At the tip of a keyhole-surgery instrument this link bends 65° each way and carries two gripping jaws. Positions run toward the tip from the wrist pin.

- Wrist pin: 2 mm. Pulleys on it leave a gap of 3.8 mm in the middle for this link.
- Bending: a 0.45 mm tungsten rope with a 1.2 mm ball crimped on it pulls with 93 N at a radius of 3.75 mm, from either side.
- At 6 mm: a 2 mm riveted pin, parallel to the first. It carries two pulleys, 5.5 mm across and 1 mm thick, centred 2.4 mm each side of the middle.
- At 15 mm: a 2 mm riveted pin, square to the others. Two jaws, 7 mm across at the hub and 5.5 mm thick together, turn on it. Two rope strands work each jaw, set to 45 N apiece; the four press the pin toward the wrist with 180 N.
- Load: 10 N, 20 mm beyond the jaws' pin.
- Passes a 10 mm trocar; steam-sterilised.
- Ten a year.

The trocar limits the jaw end. A 5.6 mm gap for the jaws and two 1 mm ears make 7.6 mm, and the ears are 6.2 mm deep. Corner to corner that would be 9.8 mm with sharp edges; rounded, it is 9.6 mm.

The rope runs over a round tongue, 7 mm across and 3.7 mm thick, which puts its centre at the 3.75 mm radius and fits between the pulleys. The ball sits in a 1.3 mm seat in the neck, crossed by a 0.6 mm rope hole. This is the neck's weakest section: 3 × 3.7 mm less those holes. The 10 N load, 31.5 mm away, bends it at about 70 MPa, and the jaws' ropes press it with another 26 MPa.

The ears are weaker still. At the floor of their gap each is 1 mm thick and 4.1 mm deep, less the rounds on its outer edges. The 10 N load, sideways and 23.7 mm away, bends them at about 179 MPa if they share it evenly, and the ropes add 22 MPa. Hardened 420 yields at over 1000 MPa, so both sections hold.

Thin ears and a bore that turns on a dry 2 mm pin call for a hard stainless, so the link is milled from 420 and then hardened. The wrist bore is 2.1 mm, to allow for movement in hardening, since it is too small to grind. The riveted pins slip into 2.05 mm holes. The jaw pin's holes are countersunk, so its heads end flush.

Sharp corners on the ears could cut tissue, so the outside edges of the ears and their base are rounded by 0.3 mm, and those along the base's underside by 0.5 mm. The other edges, in among the jaws and pulleys, are drawn sharp and deburred.

The rope bends by about 33° over each mouth of its hole, and a sharp lip would fray it. Each mouth is therefore rounded by 0.2 mm and polished. A full quarter round would cut into the tongue, so the round stops at 45°, which is further than the rope bends.

The model, in OpenSCAD:

```openscad
// Wrist link. It swings about Y, pulled by a rope over its round tongue, whose ball sits in the neck. The lead pulleys lie beside its boss; the jaws' pin lies along X

$fn = 96;
eps = 0.01;

LEAD_PIVOT = 6;
JAW_PIVOT = 15;
TONGUE_D = 7;
TONGUE_T = 3.7;
WRIST_NECK = 3;
LEAD_BOSS = 4.4;
WRIST_BASE = [9.3, 11.3];
WRIST_CHEEK = 1;
WRIST_EAR = 3.1;
JAW_GAP = 5.6;
JAW_PIN = 2;
RIVET_HOLE = 2.05;
RIVET_SINK = 2.6;
ROPE_WAY = 0.6;
BALL_SEAT = 1.3;
EAR_ROUND = 0.3;  // on the outside edges of the ears and their base
BASE_ROUND = 0.5;  // along the base's underside
ROPE_ROUND = [0.2, 45];  // polished mouths of the rope's hole: radius, and degrees of the arc
JAW_BORE = JAW_PIN + 0.1;  // allows for hardening; the ropes' pull takes up the play

ROPE_WRIST = TONGUE_D / 2 + 0.25;
WRIST_W = JAW_GAP + 2 * WRIST_CHEEK;
WRIST_ANCHOR = ROPE_WRIST - 0.2;

shoulder = [TONGUE_T / 2 - 0.05, WRIST_BASE[1] - 0.75];  // the base is a little slimmer than the neck, which runs up into it
drop = JAW_PIVOT - shoulder[1];
flank = acos(WRIST_EAR / norm([shoulder[0], drop])) - atan2(drop, shoulder[0]);  // where the ear's side runs smoothly into its round end

function arc(centre, r, from, to) =
    let (n = ceil(abs(to - from) / 360 * $fn))
    [for (k = [0:n]) let (a = from + (to - from) * k / n) centre + r * [cos(a), sin(a)]];

// A whole turned outline from its upper half, given from the outside in.
function mirrored(half) =
    concat(half, [for (i = [len(half) - 1:-1:0]) [half[i][0], -half[i][1]]]);

// The ears and their base, seen along X and drawn in by inset. Hollow corners have a negative radius.
function outline(inset) =
    let (
        foot = [shoulder[0] - BASE_ROUND, WRIST_BASE[0] + BASE_ROUND],
        hollow = [shoulder[0] + BASE_ROUND, shoulder[1] + BASE_ROUND * tan(flank / 2)]
    )
    concat(
        arc(foot, BASE_ROUND - inset, -90, 0),
        arc(hollow, -BASE_ROUND - inset, 0, flank),
        arc([0, JAW_PIVOT], WRIST_EAR - inset, flank, 180 - flank),
        arc([-hollow[0], hollow[1]], -BASE_ROUND - inset, 180 - flank, 180),
        arc([-foot[0], foot[1]], BASE_ROUND - inset, 180, 270)
    );

// The ears and their base in one block, with rounded outside edges.
module head() {
    steps = 12;
    side = WRIST_W / 2 - EAR_ROUND;
    levels = concat(
        [for (k = [-steps:0]) [-side, 90 * k / steps]],
        [for (k = [0:steps]) [side, 90 * k / steps]]
    );
    rings = [for (l = levels)
        [for (p = outline(EAR_ROUND * (1 - cos(l[1]))))
            [l[0] + EAR_ROUND * sin(l[1]), p[0], p[1]]]];
    n = len(rings[0]);
    m = len(rings);
    top = ceil(n / 2) - 1;
    // an end face, in triangles from side to side, from the base up
    end = concat(
        [for (i = [1:top]) [i - 1, i, n - i]],
        [for (i = [1:top - 1]) [i, n - 1 - i, n - i]]
    );
    last = (m - 1) * n;
    polyhedron(
        points = [for (ring = rings) for (p = ring) p],
        faces = concat(
            end,
            [for (k = [0:m - 2]) for (i = [0:n - 1])
                [k * n + i, (k + 1) * n + i, (k + 1) * n + (i + 1) % n]],
            [for (k = [0:m - 2]) for (i = [0:n - 1])
                [k * n + i, (k + 1) * n + (i + 1) % n, k * n + (i + 1) % n]],
            [for (t = end) [last + t[2], last + t[1], last + t[0]]]
        ),
        convexity = 4
    );
}

// Through a fork of this width, countersunk at both ends.
module rivet_hole(width) {
    r = RIVET_HOLE / 2;
    mouth = RIVET_SINK / 2;
    rotate_extrude()
        polygon(mirrored([
            [r, width / 2 - mouth + r],
            [mouth + eps, width / 2 + eps],
            [0, width / 2 + eps]
        ]));
}

// Through a neck of this width. Each mouth's round stops short of a quarter, so that it doesn't cut into the tongue.
module rope_hole(length) {
    bend = ROPE_ROUND[0];
    turn = ROPE_ROUND[1];
    end = length / 2;
    rotate_extrude()
        polygon(mirrored(concat(
            arc([ROPE_WAY / 2 + bend, end - bend * sin(turn)], bend, 180, 180 - turn),
            [
                [ROPE_WAY / 2 + bend * (1 - cos(turn)), end + eps],
                [0, end + eps]
            ]
        )));
}

module tongue() {
    rotate([90, 0, 0])
        linear_extrude(TONGUE_T, center = true)
            difference() {
                union() {
                    circle(d = TONGUE_D);
                    translate([-WRIST_NECK / 2, 0])
                        square([WRIST_NECK, WRIST_BASE[1] - 0.3]);
                    translate([0, LEAD_PIVOT])
                        circle(d = LEAD_BOSS);
                }
                translate([0, LEAD_PIVOT])
                    circle(d = RIVET_HOLE);
                circle(d = JAW_BORE);
            }
}

difference() {
    union() {
        difference() {
            head();
            translate([-JAW_GAP / 2, -WRIST_W / 2, WRIST_BASE[1]])
                cube([JAW_GAP, WRIST_W, JAW_PIVOT]);
        }
        tongue();
    }
    translate([0, 0, WRIST_ANCHOR])
        rotate([0, 90, 0])
            rope_hole(WRIST_NECK);
    translate([0, 0, JAW_PIVOT])
        rotate([0, 90, 0])
            rivet_hole(WRIST_W);
    // the ball's seat
    translate([0, -BALL_SEAT / 2, WRIST_ANCHOR])
        rotate([-90, 0, 0])
            cylinder(d = BALL_SEAT, h = (TONGUE_T + BALL_SEAT) / 2 + eps);
}
```
